- Houses a 9 V block and the power switch on the deck of a small robot car.
- Datum: centre of the open underside; z up, switch towards +x.
- Block: 26.5 x 17.5 mm, 51.7 mm long with its clip. It lies flat along x, its underside at z = 0.7.
- Slide switch: body 4.4 x 8.6 x 4.5 mm; lever 1.5 x 2 mm, 4 mm long, moving 2 mm along y. A finger works it from above with about 2 N, and it must stay put with the lid off.
- Lid: 1.4 mm thick, under the box. Two tongues, 5 x 1 mm, enter the -x end at y = ±5.5, z = 0.1. A 2.2 x 8 mm tapping screw rises from z = 9.6 at (27, -9.7), through 1.4 mm of lid: the top of a well, 7 mm across, that stands up inside the box. A notch 20.4 mm wide in the lid's -x edge lets the box's end wall down through it.
- Two 1.7 mm wires leave at the +x end; their pull must not reach the switch.
- Free strip on the deck: y = -15.3 to 15.2.
- One side core allowed. 1,000 a year.

A closed shell with a switch seat and a screw boss is a moulding job, and ABS is tough and melts well for staking. The box is 68 x 30 x 19.8 mm with 1.4 mm walls and 0.6° of draft, open underneath so that the core draws straight out.

The block has 0.2 mm above it. Two ribs stop its clip and leave 1.1 mm of length for a thicker one: 1.4 mm at the mouth, less what the draft and the roof's corner radius take.

The switch sits in a walled seat as deep as its body. Two stakes are melted over its back and hold it with the lid off. The model shows them melted; the mould is cut with staked = False, where they stand straight, 3 x 1 mm and 1.6 mm high. A funnel 2.6 mm deep in the top gives the finger room, and the lever ends flush with the top, safe from knocks.

The lid's tongues enter two windows in the far wall, the only features that need a slide. A boss hangs from the roof to z = 11 and takes in 6.6 mm of the screw. Less the point, about 4.8 mm of full thread holds, over twice the screw's diameter.

The wires are pressed into a slot that narrows from 1.7 to 1.3 mm, which takes their pull.

The model, in FreeCAD:

```python
"""Battery box."""

import math

import FreeCAD as App
import Part
from FreeCAD import Vector

SIDES = (-1, 1)
GRID = 2.54  # the pitch that row() takes unless told
BOX_L, BOX_W, BOX_H, BOX_WALL, BOX_R, BOX_DRAFT = 68, 30, 19.8, 1.4, 2, 0.6
LID_T = 1.4
LIP_PLAY = 0.2
FUNNEL_X, FUNNEL, FUNNEL_FLOOR, FUNNEL_DEPTH = 27.5, (10.5, 14), (5, 9), 2.6
LID_SCREW = (27, -9.7)
LID_SCREW_D = 2.2
LID_PILOT = 1.7
BOSS_Z = 11
LUG_W, TONGUE, TONGUE_PITCH, TONGUE_Z, TONGUE_PLAY = 20, (1.2, 5, 1), 11, 0.1, 0.1  # the lid's two tongues slide into windows at the box's far end
LEAD_SLOT_Y = 9.5
LEAD_SLOT = (1.7, 6)
BLOCK_CLIPPED = 51.7
BLOCK_X, BAY_L = BOX_R - BOX_L / 2, BLOCK_CLIPPED + 0.8  # the block's foot lies 0.6 from the end wall; the bay takes a thicker clip too
SLIDE_BODY, SLIDE_LEVER, SLIDE_TRAVEL = (4.4, 8.6, 4.5), (1.5, 2, 4), 2
SLIDE_Z = BOX_H - FUNNEL_DEPTH - BOX_WALL - SLIDE_BODY[2]
SEAT_WALL, SEAT_PLAY, STAKE = 1, 0.1, (3, 2, 0.8)  # the switch's seat, and the two heads that are melted over its back


def row(count, pitch=GRID):
    """Even places about zero."""
    return [(k - (count - 1) / 2) * pitch for k in range(count)]


def rectangle(length, width, z, centre=(0, 0), radius=0):
    """A level rectangular wire about a centre, with round corners if radius is given."""
    x, y = centre
    a, b = length / 2 - radius, width / 2 - radius
    corners = [Vector(x + i * a, y + j * b, z) for i, j in ((1, 1), (-1, 1), (-1, -1), (1, -1))]
    if not radius:
        return Part.makePolygon(corners + corners[:1])
    arcs = [Part.makeCircle(radius, c, Vector(0, 0, 1), 90 * k, 90 * (k + 1)) for k, c in enumerate(corners)]
    edges = []
    for k, arc in enumerate(arcs):
        following = arcs[(k + 1) % 4]
        edges += [arc, Part.makeLine(arc.Vertexes[-1].Point, following.Vertexes[0].Point)]
    return Part.Wire(edges)


def drafted(length, width, z, height, taper=BOX_DRAFT, centre=(0, 0), radius=0):
    """A block that narrows by the taper from z on; a negative height goes down."""
    inset = abs(height) * math.tan(math.radians(taper))
    start = rectangle(length, width, z, centre, radius)
    end = rectangle(length - 2 * inset, width - 2 * inset, z + height, centre, radius - inset if radius else 0)
    return Part.makeLoft([start, end], True, True)


def round_top(shape, z, radius):
    """Fillet the edges that lie at height z."""
    return shape.makeFillet(radius, [e for e in shape.Edges if e.CenterOfMass.z > z - 0.01])


def funnel(more=0):
    """The switch's recess in the box's top; with more, the wall behind it."""
    wires = []
    for size, z in ((FUNNEL_FLOOR, BOX_H - FUNNEL_DEPTH - more), (FUNNEL, BOX_H - more)):
        wires.append(rectangle(size[0] + more, size[1] + more, z, (FUNNEL_X, 0)))
    return Part.makeLoft(wires, True, True)


def box_outside():
    outside = drafted(BOX_L, BOX_W, 0, BOX_H, radius=BOX_R + 0.5)
    return round_top(outside, BOX_H, BOX_R).cut(funnel())


def tongue_windows():
    """The ways of the lid's tongues through the box's far end."""
    length, width, height = 3 * BOX_WALL, TONGUE[1] + 2 * LIP_PLAY, TONGUE[2] + 2 * TONGUE_PLAY
    return [
        Part.makeBox(length, width, height, Vector(-BOX_L / 2 - length / 2, y - width / 2, TONGUE_Z - height / 2))
        for y in row(2, TONGUE_PITCH)
    ]


staked = True  # as fitted, with the heads melted; False for the mould

outside, behind_switch, windows, roof = box_outside(), funnel(BOX_WALL), tongue_windows(), BOX_H - BOX_WALL
seat = [size + 2 * SEAT_PLAY for size in SLIDE_BODY[:2]]
stake = STAKE if staked else (STAKE[0], SEAT_WALL, STAKE[1] * STAKE[2] / SEAT_WALL)

room = drafted(BOX_L - 2 * BOX_WALL, BOX_W - 2 * BOX_WALL, 0, roof, radius=BOX_R + 0.5 - BOX_WALL)
room = round_top(room, roof, BOX_R - BOX_WALL)
# seat of the switch
seat_outside = drafted(
    seat[0] + 2 * SEAT_WALL, seat[1] + 2 * SEAT_WALL, SLIDE_Z, SLIDE_BODY[2] + 1, -BOX_DRAFT, (FUNNEL_X, 0)
)
seat_inside = drafted(seat[0], seat[1], SLIDE_Z, SLIDE_BODY[2] + 1, centre=(FUNNEL_X, 0))
room = room.cut(seat_outside.cut(seat_inside))
room = room.cut(behind_switch)
for s in SIDES:  # ribs that stop the battery's clip
    rib_centre = (BLOCK_X + BAY_L + 1.3 / 2, s * (BOX_W / 2 - 2.5))
    room = room.cut(drafted(1.3, 5, BOX_H, 5 - BOX_H, centre=rib_centre))
# boss for the lid's screw
room = room.cut(Part.makeCone(LID_SCREW_D, LID_SCREW_D + 0.1, roof - BOSS_Z, Vector(*LID_SCREW, BOSS_Z)))

box = outside.cut(room)
for s in SIDES:
    y = s * (seat[1] / 2 + SEAT_WALL - stake[1] / 2)
    box = box.fuse(Part.makeBox(*stake, Vector(FUNNEL_X - stake[0] / 2, y - stake[1] / 2, SLIDE_Z - stake[2])))
# the far wall reaches down through the lid
box = box.fuse(Part.makeBox(BOX_WALL, LUG_W, LID_T, Vector(-BOX_L / 2, -LUG_W / 2, -LID_T)))
box = box.removeSplitter()
for window in windows:
    box = box.cut(window)
box = box.cut(Part.makeCylinder(LID_PILOT / 2, roof - BOSS_Z, Vector(*LID_SCREW, BOSS_Z)))
# slot for the slider
slot_l, slot_w = SLIDE_LEVER[0] + 1, SLIDE_LEVER[1] + SLIDE_TRAVEL + 1
slot_corner = Vector(FUNNEL_X - slot_l / 2, -slot_w / 2, BOX_H - FUNNEL_DEPTH - BOX_WALL)
box = box.cut(Part.makeBox(slot_l, slot_w, BOX_WALL, slot_corner))
# the lead leaves here
lead_x = BOX_L / 2 - 2 * BOX_WALL
foot = LEAD_SLOT[0] / 2
head = foot - LEAD_SLOT[1] / math.tan(math.radians(88))
lead = [
    Vector(lead_x, LEAD_SLOT_Y + y, z)
    for y, z in ((-foot, 0), (foot, 0), (head, LEAD_SLOT[1]), (-head, LEAD_SLOT[1]))
]
box = box.cut(Part.Face(Part.makePolygon(lead + lead[:1])).extrude(Vector(3 * BOX_WALL, 0, 0)))

result = box.removeSplitter()
Part.show(result)
```
